- Covers the filter basket of a pool robot and swings up by 100°; a visible surface.
- Datum: hinge axis for distances rearward, deck face for heights (mm).
- Meets a fixed cover along a cross seam at 40 and rests on the deck, which is 307 wide and ends at 237 with 38 mm corners.
- Two hinge arms at 50 either side of the middle: feet at height 9, each with two holes 15 apart at 76; their heels bear at 46.
- Basket grip below: up to height 15, from 130 to 145, 130 wide.
- Latch slide: 2.5 thick, underside at height 3, moves 4 forward. Two slots 20 either side of the middle, 6.9 wide and 10.2 long, centred at 217 when latched; a tongue 14 wide reaches forward to 152. The spring's seat, 8.3 wide, stands on the slide from 213 to 215.5, up to height 13.7.
- Latch spring: 7 diameter, 18 long, from 195, axis at height 10.2, up to 6 N.
- No suction acts on it. Sun, chlorine, wet hands.
- 30,000 a year.

Looks and stiffness govern, since no suction acts on the lid. It is an ASA moulding from a polished cavity with 2.5 mm walls. The top is crowned, at 1,300 mm radius across and 2,000 mm along, which is stiffer than a flat sheet.

The seam's edge is free over the full width, so a 1.5 mm rib runs behind it, down to height 8. The hinge arms' heels bear on this rib at height 9, in two notches 6 mm wide, and four bosses take their feet.

A hump toward the rear gives height for the latch and ends in an open mouth where the finger presses. Two posts hold the slide through its slots. Guides at the tongue's tip and at the spring keep it straight when it is pressed off centre.

All fittings point down, so the mould opens straight without slides. The ribs are at most 1.5 mm thick at the 2.5 mm wall, which is 60% of it and about the limit: ribs of 1.8 to 2.2 mm, 72 to 88% of the wall, would show as sinks in the gloss. The seam's rib reaches 1 mm below the heels' seats, which makes it about as stiff as a 1.9 mm rib that ends level with them. The six screw bosses have walls of about 2.2 mm, which the screws need, but at 88% of the lid's wall they would sink too. So each has a ring-shaped recess 0.7 mm deep in the lid's wall round its foot, which only the ribs cross, and a hole that reaches about as deep into that wall, which leaves 1.8 mm there. A trace may still show; the first shots must settle that.

The model, in CadQuery:

```python
"""Lid, as it lies closed. x = 0 is the middle, y runs rearward and z up; the hinge axis lies at y = 120, z = 224.6 and the deck face at z = 211."""

import math
import cadquery as cq

SIDES = (-1, 1)
DECK = 211
TOP_WALL, TOP_HALF, TOP_Y, TOP_CORNER, TOP_EDGE = 2.5, 153.8, (-0.4, 356.4), 38, 24
CROWN, CROWN_Y, CROWN_R_ACROSS, CROWN_R_ALONG, SEAM, SEAM_GAP = 233.3, 170, 1300, 2000, 160, 0.7
HUMP, HUMP_TOP, HUMP_REAR = [(212, 230.3, 15), (245, 234.8, 33), (290, 235, 44), (340, 234.6, 47.5), (372, 234.4, 49)], 234.5, 347.5  # rows of (y, top, half width of the top)
ARM_X = 50
ARM_FOOT = 220
ARM_HEEL = 166
ARM_SCREWS = (7.5, 196)
LATCH_Z = 214
LATCH_T = 2.5
LATCH_POSTS = (20, 335)
SPRING_Z = 221.2
SPRING_Y = 315
LATCH_TIP, LATCH_TIP_W, LATCH_SEAT_W = 272, 14, 8.3
RIB, RECESS_D, RECESS = 1.5, 10, 0.7  # against sinks: ribs of 60% of the wall, and recesses in it round the screw bosses


def tan(degrees):
    return math.tan(math.radians(degrees))


def at(points, body):
    """Copies of a body at (x, y) points."""
    return cq.Workplane(obj=cq.Compound.makeCompound([body.val().moved(cq.Location((x, y, 0))) for x, y in points]))


def Peg(d, root, tip, draft=1.0):
    """A round boss or cored hole from z = root to z = tip, d across at its tip."""
    height = abs(tip - root)
    return cq.Workplane(obj=cq.Solid.makeCone(d / 2 + height * tan(draft), d / 2, height, cq.Vector(0, 0, root), cq.Vector(0, 0, 1 if tip > root else -1)))


def Pilot(size, mouth, floor):
    """A cored hole for a thread-forming screw, 0.8 of its size at half depth."""
    return Peg(0.8 * size - abs(floor - mouth) * tan(0.55), mouth, floor, 0.55)


def Pad(w, l, root, tip, draft=1.0):
    """A rib, block or pocket from z = root to z = tip, w by l at its root."""
    lean = abs(tip - root) * tan(draft)
    return (
        cq.Workplane("XY", origin=(0, 0, root))
        .rect(w, l)
        .workplane(offset=tip - root)
        .rect(w - 2 * lean, l - 2 * lean)
        .loft(ruled=True)
    )


def plan(by, z):
    """The top's plan outline with round corners, inset and at height z."""
    y0, y1 = TOP_Y
    return (
        cq.Sketch()
        .rect(2 * (TOP_HALF - by), y1 - y0 - 2 * by)
        .vertices()
        .fillet(TOP_CORNER - by)
        .reset()
        .moved(cq.Location((0, (y0 + y1) / 2, z)))
    )


def across(corners, half):
    """A prism across the robot from its (y, z) corners."""
    return cq.Workplane("YZ", origin=(-half, 0, 0)).polyline(corners).close().extrude(2 * half)


def crowned(wall=0.0):
    """The top's basic body, or with wall the room in it; it runs on below the deck."""
    r, low = CROWN_R_ALONG - wall, DECK - 22 - wall
    end = CROWN - CROWN_R_ALONG + math.sqrt(r**2 - 210**2)
    axis_z = CROWN - CROWN_R_ACROSS
    crown = (
        cq.Workplane("YZ")
        .moveTo(CROWN_Y - 210, 120)
        .lineTo(CROWN_Y + 210, 120)
        .lineTo(CROWN_Y + 210, end)
        .threePointArc((CROWN_Y, CROWN - wall), (CROWN_Y - 210, end))
        .close()
        .revolve(14, (0, axis_z, 0), (1, axis_z, 0))
        .rotate((0, 0, axis_z), (0, 1, axis_z), -7)
    )
    return (
        cq.Workplane("XY")
        .placeSketch(*[plan(wall + (z - DECK) * tan(4), z) for z in (low, CROWN + 5)])
        .loft(ruled=True)
        .intersect(crown)
        .faces(">Z")
        .edges()
        .fillet(TOP_EDGE - wall)
    )


def hump_section(y, top, half, wall):
    foot = half + 43 - 1.9 * wall
    corners = [(-foot, DECK - 4.5), (foot, DECK - 4.5), (half - 0.3 * wall, top - wall), (0.3 * wall - half, top - wall)]
    face = cq.Face.makeFromWires(cq.Wire.makePolygon([cq.Vector(x, y, z) for x, z in corners], close=True))
    return face.fillet2D(20 - wall, [v for v in face.Vertices() if v.Z > DECK]).outerWire()


def hump(wall=0.0):
    return cq.Workplane(obj=cq.Solid.makeLoft([hump_section(*row, wall) for row in HUMP]))


def behind_hump():
    return across([(TOP_Y[1] + 1.4, DECK - 6), (HUMP_REAR - 1.6, HUMP_TOP + 6), (400, HUMP_TOP + 6), (400, DECK - 6)], 120)


def top_zone(y0, y1, low=DECK):
    return across([(y0, low), (y1, low), (y1, 260), (y0, 260)], 200)


def blended(rise, radius):
    """The crown with a rise on it, which runs into it in a cove."""
    crown = crowned()
    shells = [crown.shells().val(), rise.shells().val()]

    def in_corner(edge):
        middle = cq.Vertex.makeVertex(*edge.positionAt(0.5).toTuple())
        return middle.Z > DECK and all(shell.distance(middle) < 0.01 for shell in shells)

    body = crown.union(rise).intersect(top_zone(-20, 390, DECK - 2))
    return body.edges().filter(in_corner).fillet(radius)


def lid_body(wall=0.0):
    return crowned(wall).union(hump(wall)) if wall else blended(hump(), 25).cut(behind_hump())


def make_lid():
    posts = [(s * LATCH_POSTS[0], LATCH_POSTS[1]) for s in SIDES]
    feet = [(s * ARM_X + k * ARM_SCREWS[0], ARM_SCREWS[1]) for s in SIDES for k in SIDES]
    room = lid_body(TOP_WALL)
    lid = lid_body().cut(room).intersect(top_zone(SEAM + SEAM_GAP / 2, 380))

    # the bosses fill their middles and leave rings
    recesses = at(feet + posts, Peg(RECESS_D, ARM_FOOT, HUMP_TOP)).intersect(room.translate((0, 0, RECESS)))
    lid = lid.cut(recesses)

    # for hinge and latch
    fittings = (
        at(feet, Peg(6.2, CROWN, ARM_FOOT))
        .union(at([(x, y - 1) for x, y in feet], Pad(RIB, 2 * (ARM_SCREWS[1] - ARM_HEEL), CROWN, ARM_FOOT + 1.5, draft=0.6)))
        # it stiffens the seam's edge, and the arms' heels bear on it
        .union(at([(0, ARM_HEEL)], Pad(2 * (TOP_HALF - TOP_EDGE), RIB, CROWN, ARM_FOOT - 1, draft=0.6)))
        # the heels' seats
        .cut(at([(s * ARM_X, ARM_HEEL) for s in SIDES], Pad(6, 4, ARM_FOOT, ARM_FOOT - 2, draft=-1)))
        .intersect(crowned(TOP_WALL / 2))
    )
    lid = lid.union(fittings)
    for x, y in feet:  # the holes follow the crown and end about as deep in the wall as the recesses
        lid = lid.cut(at([(x, y)], Pilot(2.9, ARM_FOOT, ARM_FOOT + (10.6 if abs(x) < ARM_X else 10))))

    roof, plate = HUMP_TOP - TOP_WALL / 2, LATCH_Z + LATCH_T + 0.2
    lid = (
        lid.union(at(posts, Peg(6, roof, LATCH_Z - 0.2)))
        .union(at(posts, Pad(12, RIB, roof, plate, draft=0.6)))
        .cut(at(posts, Pilot(2.9, LATCH_Z - 1, HUMP[3][1] - TOP_WALL + RECESS)))
    )

    # the slide is guided in the middle, at its tip and at the spring's seat
    tip_y, tip_x = LATCH_TIP + 2, (LATCH_TIP_W + RIB) / 2
    seat_x = (LATCH_SEAT_W + 0.1 + RIB) / 2
    return (
        lid.union(at([(0, tip_y)], Pad(LATCH_TIP_W + RIB, RIB, HUMP[1][1] - 1.5, plate, draft=0.6)))
        .union(at([(s * tip_x, tip_y) for s in SIDES], Pad(RIB, 10, HUMP[1][1] - 1.5, LATCH_Z - 0.2, draft=0.6)))
        .union(at([(s * seat_x, SPRING_Y + 11.5) for s in SIDES], Pad(RIB, 25, roof, plate, draft=0.6)))
        # the spring's stop
        .union(at([(0, SPRING_Y + 0.1 - RIB / 2)], Pad(11, RIB, roof, plate, draft=0.6)))
        .union(at([(0, SPRING_Y + 6)], Pad(RIB, 14, roof, SPRING_Z + 3.9)))
    )


result = make_lid()
```
